- Clamps a drone's lift propeller onto its motor; four per aircraft, 80 a year.
- Datum: the motor's axis, in mm.
- The propeller's carbon hub is 30 across and 7 thick, and sits on the motor's flat seat.
- A 4 pilot on the motor rises 9 from that seat, through the hub.
- Two M3 screws, 12 apart across the axis, go down into the motor. Their heads are 5.7 across.
- Thrust pulls the propeller away from the motor with up to 70 N. Drive torque is up to 1.6 N m.
- Up to 8,400 rpm, in rain. Removed in the field.

Two small screw heads would dig into the carbon hub, and thrust pulls the hub up against them. A metal disc spreads that load. Laser-cut 6061-T6 sheet is enough, tumbled to take off the burrs and painted.

The disc is 22 mm across, so it covers both heads, which reach 8.9 mm from the axis, and stays within the hub. It is 2 mm thick, which brings its top level with the pilot's end.

The middle hole is 4.2 mm and the screw holes are 3.4 mm. The pilot centres the propeller, so the plate can float a little. The narrowest bridge between holes is 6 - 2.1 - 1.7 = 2.2 mm.

Each screw carries 35 N of thrust. If friction were lost, torque would put 1.6 / 0.012 = 133 N sideways on each.

CAD program (CadQuery, mm):

```python
"""Propeller plate."""

import cadquery as cq

SIDES = (-1, 1)
SLIP = 0.2  # the middle hole's diameter is so much larger than the pilot's
CLEAR = {3: 3.4, 4: 4.5, 5: 5.5}  # clearance holes
PROP_PILOT = 4
PROP_SCREWS = 12
PROP_PLATE = (22, 2)  # clamps a lift propeller's hub


def ring(outside, inside, high):
    return cq.Workplane("XY").circle(outside / 2).circle(inside / 2).extrude(high)


result = (
    ring(PROP_PLATE[0], PROP_PILOT + SLIP, PROP_PLATE[1])
    .faces(">Z")
    .workplane(origin=(0, 0, PROP_PLATE[1]))
    .pushPoints([(0, s * PROP_SCREWS / 2) for s in SIDES])
    .hole(CLEAR[3])
)
```
